- Job: carry and steer a driven wheel, 95° each way. Datum: steering axis and underside; the wheel's axle lies along x.
- Tyre: 160 mm diameter, 50 wide, axle 55 below the underside, so it rises through the part.
- Below: a wheel leg 20 thick, centred at x = 40, with M8 threads at y = ±12 and ±36 and 6 mm pin holes at y = ±24.
- Above, at z = 15: a slewing ring, 160 to 190 mm, with eight M6 threads on 176 from 22.5° and two 6 mm pin holes at 135° and 315°.
- A pinion, module 2 with 22 teeth, runs at 132 mm centres; peak steering torque is 120 Nm.
- A cover disc, 128 mm across, lies flat on top, with M4 screws at (-46, ±20).
- A 9 mm motor cable rises at (57, 0).
- End switches look for a target at 101 mm radius and 45°. About 6° past each switch, the target must meet a 10 mm stop pin, which hangs at the same radius and ends 2 mm above the part.
- Wheel load 1.5 kN. 240 a year.

One disc serves as gear, wheel carrier and ring seat, which keeps the stack low. The centre distance and pinion ask for 110 teeth of module 2. At 120 Nm the tooth force is 120 / 0.11 m = 1.1 kN, or about 85 MPa in a 15 mm wide tooth. Carbon steel C45 takes that without hardening. The blank is laser cut, drilled, and hobbed all round.

At the underside the tyre's chord is 116 mm, so a window of 56 x 122 mm clears it by 3 mm everywhere. The leg's M8 heads sink 8.5 mm into counterbores, because the cover disc must lie flat over them.

The cable hole is 14 mm for a grommet. From below it is opened to 20 mm for 11 mm of its depth, leaving a 4 mm web, so the cable can start to bend inside the plate. A tapped M6 hole at 101 mm takes a screw whose head trips the end switches and, about 6° further on, meets a stop pin. At peak torque it is pushed there with 120 / 0.101 m = 1.2 kN.

The part in build123d (millimetres):

```python
"""Turntable."""

import math
from collections import namedtuple
from functools import cache
from types import SimpleNamespace as Sizes
from build123d import *

WHEEL_W = 50
MODULE = 2
RING_TEETH = 110
BACKLASH = 0.15
TABLE_T = 15
SLEW = Sizes(bore=130, race=160, d=190, inner=143, outer=176)
LEG_X = 30
LEG_T = 20
LEG_SCREWS = (-36, -12, 12, 36)
LOCATOR = 6
LEG_DOWELS = (-24, 24)
DIAMOND = Sizes(d=5.99, head=7, shank_d=4, shank=6, land=1, waist=4.4)  # the second pin of each locating pair, DIN 6321 C: it bears 0.09 of error in the two pins' distance
MOTOR_WAY_X = 57
MOTOR_WAY_D = 14
MOTOR_WAY_RELIEF = Sizes(d=20, web=4)  # room under the grommet for the traction cable's bend
FLAG = Sizes(r=101, angle=45, m=6)
WHEEL_GUARD = Sizes(d=128, t=2, gap=3, screws=[(-46, -20), (-46, 20)])
DOWEL_FIT = 0.02
PITCH = {3: 0.5, 4: 0.7, 5: 0.8, 6: 1, 8: 1.25, 10: 1.5, 12: 1, 20: 1.5, 22: 1}
CLEAR = {3: 3.4, 4: 4.5, 5: 5.5, 6: 6.6, 8: 9, 10: 11}
COUNTERBORE = {3: 6.5, 4: 8, 5: 10, 6: 11, 8: 14, 10: 18}
SUNK_HEAD = 2.24  # ISO 10642, in diameters
UP, DOWN = (0, 0, 1), (0, 0, -1)
Bore = namedtuple("Bore", "at along d depth blind tap sink counter ream pitch", defaults=(False, 0, 0, None, False, 0))


def polar(r, angle):
    return r * math.cos(math.radians(angle)), r * math.sin(math.radians(angle))


def circle_of(d, count, start=0):
    return [polar(d / 2, start + 360 * k / count) for k in range(count)]


def corners_of(w, h):
    return [(sx * w / 2, sy * h / 2) for sx, sy in ((1, 1), (-1, 1), (-1, -1), (1, -1))]


def shifted(points, by):
    return [(x + by[0], y + by[1]) for x, y in points]


def plain(points, z, along, d, depth, **more):
    return [Bore((x, y, z), along, d, depth, **more) for x, y in points]


def clear(points, z, along, m, depth, sunk=False, counter=0):
    return plain(points, z, along, CLEAR[m], depth, sink=SUNK_HEAD * m + 0.04 if sunk else 0, counter=(COUNTERBORE[m], counter) if counter else None)


def tapped(points, z, along, m, depth, blind=False, pitch=0):
    return plain(points, z, along, m, depth, tap=m, blind=blind, pitch=pitch or PITCH[m])


def pin_seats(points, z, along, depth, **more):
    """For a round pin and a diamond pin."""
    return [Bore((x, y, z), along, d - DOWEL_FIT, depth, ream=True, **more) for (x, y), d in zip(points, (LOCATOR, DIAMOND.shank_d))]


def outline(points, plane=Plane.XY):
    """A face through corner points; a third number rounds that corner."""
    with BuildSketch(plane, mode=Mode.PRIVATE) as sketch:
        with BuildLine():
            Polyline(*(p[:2] for p in points), close=True)
        make_face()
        for x, y, r in (p for p in points if len(p) > 2 and p[2]):
            fillet(sketch.vertices().sort_by_distance((x, y, 0))[0], r)
    return sketch.sketch


def section(points):
    """Half the section of a round piece, as (radius, z)."""
    return outline(points, Plane.XZ)


@cache
def drill_shape(d, depth, blind, tap, sink, counter):
    r, lead = d / 2, 1
    if counter:
        mouth = [(counter[0] / 2, -lead), (counter[0] / 2, counter[1]), (r, counter[1])]
    else:
        mouth = [(sink / 2, -lead), (sink / 2, 0), (r, sink / 2 - r)] if sink else [(r, -lead)]
    if not blind:
        end = [(r, depth + 0.01), (0, depth + 0.01)]
    else:
        core, more = ((d - PITCH[tap]) / 2, 3 * PITCH[tap]) if tap else (r, 0)
        end = [(r, depth), *([(core, depth), (core, depth + more)] if more else []), (0, depth + more + 0.6 * core)]
    return Solid.revolve(section([(0, -lead), *mouth, *end]).face(), 360, Axis.Z)


def drill(bores):
    add([drill_shape(*b[2:8]).moved(Plane(b.at, z_dir=b.along).location) for b in bores], mode=Mode.SUBTRACT)


def rounded(w, h, r, at=(0, 0), plane=Plane.XY):
    return outline([(x, y, r) for x, y in shifted(corners_of(w, h), at)], plane)


def gear_outline(module, teeth, backlash, turn=0):
    """Involute teeth of 20 degrees, the first on the x axis."""
    pitch, pressure = module * teeth / 2, math.radians(20)
    base, root, tip = pitch * math.cos(pressure), pitch - 1.25 * module, pitch + module
    involute = lambda r: math.tan(a := math.acos(min(base / r, 1))) - a
    half = lambda r: math.degrees((math.pi * module / 2 - backlash) / (2 * pitch) + involute(pitch) - involute(r))
    low, edges = max(base, root), []
    for k in range(teeth):
        mid = turn + 360 * k / teeth
        for way in (-1, 1):
            edges.append(Edge.make_three_point_arc(*(polar(r, mid + way * half(r)) for r in (low, (low + tip) / 2, tip))))
            if low > root:
                edges.append(Edge.make_line(polar(root, mid + way * half(low)), polar(low, mid + way * half(low))))
        edges.append(Edge.make_three_point_arc(*(polar(tip, mid + way * half(tip)) for way in (-1, 0, 1))))
        edges.append(Edge.make_three_point_arc(*(polar(root, mid + a) for a in (half(low), 180 / teeth, 360 / teeth - half(low)))))
    return Face(Wire(edges))


def flag_points(swing):
    return [polar(FLAG.r, FLAG.angle + way * swing) for way in (1, -1)]


OUTER_DOWELS = circle_of(SLEW.outer, 2, 135)
TYRE_WINDOW = (WHEEL_W + 6, 122, 6)


def turntable_bores():
    t, leg = TABLE_T, lambda row: [(LEG_X + LEG_T / 2, y) for y in row]
    return (clear(leg(LEG_SCREWS), t, DOWN, 8, t, counter=8.5) + clear(circle_of(SLEW.outer, 8, 22.5), t, DOWN, 6, t) + pin_seats(leg(LEG_DOWELS), t, DOWN, t) + pin_seats(OUTER_DOWELS, t, DOWN, t)
            + tapped(WHEEL_GUARD.screws, t, DOWN, 4, t) + tapped(flag_points(0)[:1], t, DOWN, FLAG.m, t))


def motor_way_bores():
    return plain([(MOTOR_WAY_X, 0)], 0, UP, MOTOR_WAY_D, TABLE_T, counter=(MOTOR_WAY_RELIEF.d, TABLE_T - MOTOR_WAY_RELIEF.web))


with BuildPart() as table:
    extrude(gear_outline(MODULE, RING_TEETH, BACKLASH), TABLE_T, dir=UP)
    extrude(rounded(*TYRE_WINDOW), TABLE_T, mode=Mode.SUBTRACT)
    drill(turntable_bores() + motor_way_bores())

result = table.part
```
